- Upright that carries an oil-filled junction box on the outside of a deep-sea vehicle's frame.
- Heights are from the underside of the lower rail. The lower rail spans 0 to 127 mm, the upper one 963 to 1,090. Both are painted 6061 box, and their outer faces lie in one plane.
- The upper rail has an M6 thread at 1,026.5, on the post's centre line.
- The box has three blind M8 threads in its back, at 153, 248 and 343, on the same line. Their screws go in from inboard.
- The box weighs up to 15 kg in air, and its middle lies 67 mm to one side of that line.
- Worst load: three times its weight, in a snatch at launch.
- Sea water, to 6,000 m.
- One a year.

The post only has to bridge two rails and offer three holes in a row, so it is a length of 50.8 × 12.7 mm flat bar, sawn and drilled. 6061 welds to the rails and sets up no galvanic couple with them.

At 1,066 mm it stops 12 mm short of each rail's outer edge, which leaves a ledge for a fillet weld. In a snatch the box pulls with 15 × 3 × 9.81 = 441 N. If that acts outboard, the bar bends most at the lower rail's edge: 39 N·m on 1,366 mm³, or 29 MPa. As the box's middle lies 67 mm to one side, it also twists the bar, with 30 N·m at most: 13 MPa of shear, which makes 36 MPa together with the bending. Welded 6061 bears about 110.

Three 9 mm holes take the box's M8 screws, and one of 6.6 mm meets the thread in the upper rail. A solid bar has nothing to flood.

The model, in FreeCAD:

```python
"""Junction post. It lies along x; x = 0 is its foot, 12 mm above the underside of the lower rail."""

import FreeCAD as App
import Part
from FreeCAD import Vector

RAIL_H = 127
PLATE = 12.7
CLEARANCE = {3: 3.4, 4: 4.5, 5: 5.5, 6: 6.6, 8: 9, 10: 11, 12: 13.5, 16: 17.5}
DECK_Z = 980
FOAM_Z = 2070
ROOF_Z = FOAM_Z - RAIL_H
JUNCTION_POST_W = 50.8
BOX_SCREW_Y = (-65, 30, 125)
WINDOW_BOX_Z = 1198


def drill(shape, places, diameter, depth):
    holes = [Part.makeCylinder(diameter / 2, depth, Vector(*p), Vector(0, 0, -1)) for p in places]
    return shape.cut(holes)


bar = Part.makeBox(FOAM_Z - DECK_Z - 24, JUNCTION_POST_W, PLATE, Vector(0, -JUNCTION_POST_W / 2, -PLATE / 2))
bar = drill(bar, [(WINDOW_BOX_Z - DECK_Z - 12 + y, 0, PLATE / 2) for y in BOX_SCREW_Y], CLEARANCE[8], PLATE)
bar = drill(bar, [(ROOF_Z + RAIL_H / 2 - DECK_Z - 12, 0, PLATE / 2)], CLEARANCE[6], PLATE)

result = bar
Part.show(result)
```
